The wrist housing of a robot arm holds two drives at a right angle. Datum: the crossing of their axes, one along +y, the other along −z.

- Drive on y: seat at y 64, pilot Ø80, twelve M3 screws on Ø74, two Ø3 pins. Its motor is Ø66, and Ø56 boards and brake reach 60 mm behind the seat. The forearm begins at y 78.
- Drive on −z: seat at z −92, pilot Ø70, eight M3 screws on Ø64, two Ø3 pins. Its motor is Ø56, and it reaches 58 mm behind the seat. The tool flange begins at z −104.

Both neighbours are Ø98, and the seams are 2 mm. Plugs stand up to 18 mm out from the end boards, and are reached from the outer corner, through a 45° face 3 mm from the crossing. A cap closes it with ten M3 screws on an ellipse of 80 × 114.

Peak torques: 54 and 28 N m. People touch it. 150 a year.

This is a thin hollow elbow with two precise ends, so it is sand cast in A356 and machined only at its seats. Cutting it from solid would turn most of the block into chips.

Both legs are Ø98, like their neighbours, and end at y 76 and z −102 to leave the 2 mm seams. The cast wall is 5 mm. At the pilots it grows to 9 and 14 mm, and 12 to 14 mm of metal stands behind each shoulder for the screw threads. The cast bores carry 2.5 mm of stock.

The two drives just pass each other. The lower one's end board stands at z −34, and the other's boards reach z −28, which leaves about 6 mm. The lower motor plug is the tight spot: it stands 12 mm above its board and reaches 2 mm past the other drive's end, where it clears the edge of the round board by only about 1.5 mm.

The 45° face has an opening of 68 × 102 mm for plugs and fingers, with a 5 mm ledge round it for the M3 threads. A 12 mm radius fills the outside of the crook. Both ends have a 0.3 mm chamfer, since hands meet them.

The part in CadQuery (millimetres):

```python
"""Wrist."""

from math import cos, radians, sin, sqrt
import cadquery as cq

WRIST_OFFSET = 140  # J4 to J6, along J5
SEAM = 2  # gap between two links, closed by a V-ring
SMALL_R = 49  # elbow, forearm and wrist
HEAD_L = 62  # J4 to the seam of J5
WRIST_L = 102
STOCK, COVE = 2.5, 3  # left on cast faces that are machined; radius of cast inside corners
DOME_SCREW = 3
LEDGE_T = 5
PITCH = {3: 0.5}
CORE = {3: 2.5}
LENGTHS = (6, 8, 10, 12, 16, 20, 25, 30, 35, 40, 45, 50)
EDGE = 0.5
CENTRE = 0.02
BREAK = 0.3
SEAT_DOWELS = (1, 6)

# The outer corner of the housing, cut off at 45 degrees for a dome
WALL = 5
CUT = 3  # crossing of the axes to the dome's seat
MOUTH = (34, 51)  # half axes of the opening
CIRCLE = (40, 57)  # half axes of the screws' ellipse
DOME_SCREWS = 10
FIRST = 90

SIDE = WRIST_OFFSET - HEAD_L - SEAM
BLEND = 12


def length(least):
    return next(n for n in LENGTHS if n >= least)


class Drive:
    """One size of joint. z runs toward the output, from the shoulder that the drive stands on in its housing."""

    def __init__(self, d, fixed_pcd, screw, screws, flange, hat, race, sink, motor_d, wall):
        self.d = d  # output bearing, and the pilot of the housing
        self.fixed_pcd = fixed_pcd
        self.screw = screw
        self.screws = screws
        self.sink = sink  # shoulder to the housing's mouth
        self.way = motor_d + 2 * wall + 1
        heads_z = flange + hat + race
        fixed_screw = length(heads_z + 1.5 * screw)
        self.thread_l = fixed_screw - heads_z + 2 * PITCH[screw]
        self.ring_l = round(self.thread_l + 3 * PITCH[screw] + 3)  # metal behind the shoulder
        self.dowel = min(screw, 4)
        self.dowel_l = length(flange + 4) - flange + 1
        self.seat_dowels = [k * 360 / screws for k in SEAT_DOWELS]


S17 = Drive(d=80, fixed_pcd=74, screw=3, screws=12, flange=4, hat=3, race=17, sink=12, motor_d=60, wall=3)
S14 = Drive(d=70, fixed_pcd=64, screw=3, screws=8, flange=4, hat=3, race=14, sink=10, motor_d=50, wall=3)

LEG_SEAT = cq.Plane(origin=(0, 0, S14.sink - WRIST_L), xDir=(1, 0, 0), normal=(0, 0, -1))
SIDE_SEAT = cq.Plane(origin=(0, SIDE - S17.sink, 0), xDir=(-1, 0, 0), normal=(0, 1, 0))
SEATS = ((S14, LEG_SEAT), (S17, SIDE_SEAT))


def dome_seat(offset=0):
    at = (CUT + offset) / sqrt(2)
    return cq.Plane(origin=(0, -at, at), xDir=(1, 0, 0), normal=(0, -1, 1))


def beyond(plane):
    """Everything on the upper side of a plane."""
    return cq.Workplane(plane).box(500, 500, 500, centered=(True, True, False))


def turned(*corners):
    """A round piece, from corners (diameter, z)."""
    points = [(d / 2, z) for d, z in corners]
    return cq.Workplane("XZ").polyline(points).close().revolve(360, (0, 0, 0), (0, 1, 0)).val()


def place(tool, plane, points=((0, 0),)):
    return (
        cq.Workplane(plane)
        .pushPoints(list(points))
        .eachpoint(lambda at: tool.moved(at), useLocalCoordinates=True)
    )


def polar(pcd, angles):
    return [(pcd / 2 * cos(radians(a)), pcd / 2 * sin(radians(a))) for a in angles]


def spaced(count):
    return [(k + 0.5) * 360 / count for k in range(count)]


def blind_hole(d, depth, drill, drilled):
    return turned((0, 1), (d, 1), (d, -depth), (drill, -depth), (drill, -drilled), (0, -drilled - 0.3 * drill))


def tapped(d, depth):
    return blind_hole(d, depth, CORE[d], depth + 3 * PITCH[d])


def reamed(d, depth):
    return blind_hole(d, depth, d - 0.2, depth + 1)


def knee(r, leg, side, blend=0):
    """Two round legs with a ball at the outer corner and a blend in the crook."""
    long = max(leg, side)
    half = (
        cq.Workplane("XY")
        .cylinder(long, r, centered=(True, True, False))
        .rotate((0, 0, 0), (0, 0, 1), -90)
        .translate((0, 0, -long))
        .cut(beyond(cq.Plane(origin=(0, 0, 0), xDir=(1, 0, 0), normal=(0, 1, 1))))
    )
    ball = (
        cq.Workplane("XY")
        .moveTo(-r, 0)
        .threePointArc((0, -r), (r, 0))
        .close()
        .revolve(90, (0, 0, 0), (-1, 0, 0))
    )
    body = half.union(half.mirror((0, 1, 1))).union(ball)
    if blend:
        body = body.edges("%ELLIPSE").fillet(blend)
    if side < long:
        body = body.cut(beyond(cq.Plane(origin=(0, side, 0), xDir=(1, 0, 0), normal=(0, 1, 0))))
    if leg < long:
        body = body.cut(beyond(cq.Plane(origin=(0, 0, -leg), xDir=(1, 0, 0), normal=(0, 0, -1))))
    return body


def cast_bore(g, past):
    """The bore of a seat as cast, with stock."""
    wide, narrow = g.d / 2 - STOCK, g.way / 2 - STOCK
    return (
        cq.Workplane("XZ")
        .moveTo(0, g.sink + past)
        .lineTo(wide, g.sink + past)
        .lineTo(wide, 2 * STOCK)
        .tangentArcPoint((-STOCK, -STOCK))
        .lineTo(narrow, STOCK)
        .lineTo(narrow, -g.ring_l - 1)
        .lineTo(0, -g.ring_l - 1)
        .close()
        .revolve(360, (0, 0, 0), (0, 1, 0))
        .val()
    )


def room(past):
    """The inside as cast, with stock in the bores."""
    core = (
        knee(SMALL_R - WALL, WRIST_L - S14.sink - S14.ring_l, SIDE - S17.sink - S17.ring_l)
        .cut(beyond(dome_seat(-LEDGE_T)))
        .faces(">(0,-1,1)").edges().fillet(COVE)
        .faces("<Z or >Y").edges().fillet(COVE)
    )
    for g, seat in SEATS:
        core = core.union(place(cast_bore(g, past), seat))
    opening = cq.Workplane(dome_seat(-LEDGE_T - 1)).ellipse(*MOUTH).extrude(LEDGE_T + 1 + past)
    return core.union(opening)


def seat_bore(g):
    """The pilot bore and shoulder of a housing, and the way for the motor behind them."""
    return turned(
        (0, g.sink), (g.d + 2 * EDGE, g.sink), (g.d, g.sink - EDGE), (g.d, 0),
        (g.way, 0), (g.way, -g.ring_l - COVE), (0, -g.ring_l - COVE),
    )


# The hollow housing, cut back for its dome
wrist = knee(SMALL_R, WRIST_L, SIDE, BLEND).cut(beyond(dome_seat())).cut(room(1))

angles = [radians(FIRST + 360 * k / DOME_SCREWS) for k in range(DOME_SCREWS)]
spots = [(CIRCLE[0] * cos(a), CIRCLE[1] * sin(a)) for a in angles]
wrist = wrist.cut(place(tapped(DOME_SCREW, 6.5), dome_seat(), spots))

for g, seat in SEATS:
    wrist = (
        wrist.cut(place(seat_bore(g), seat))
        .cut(place(tapped(g.screw, g.thread_l), seat, polar(g.fixed_pcd, spaced(g.screws))))
        .cut(place(reamed(g.dowel + CENTRE, g.dowel_l), seat, polar(g.fixed_pcd, g.seat_dowels)))
    )

for end in ("<Z", ">Y"):
    wrist = wrist.faces(end).edges(cq.selectors.RadiusNthSelector(-1)).chamfer(BREAK)

result = wrist
```
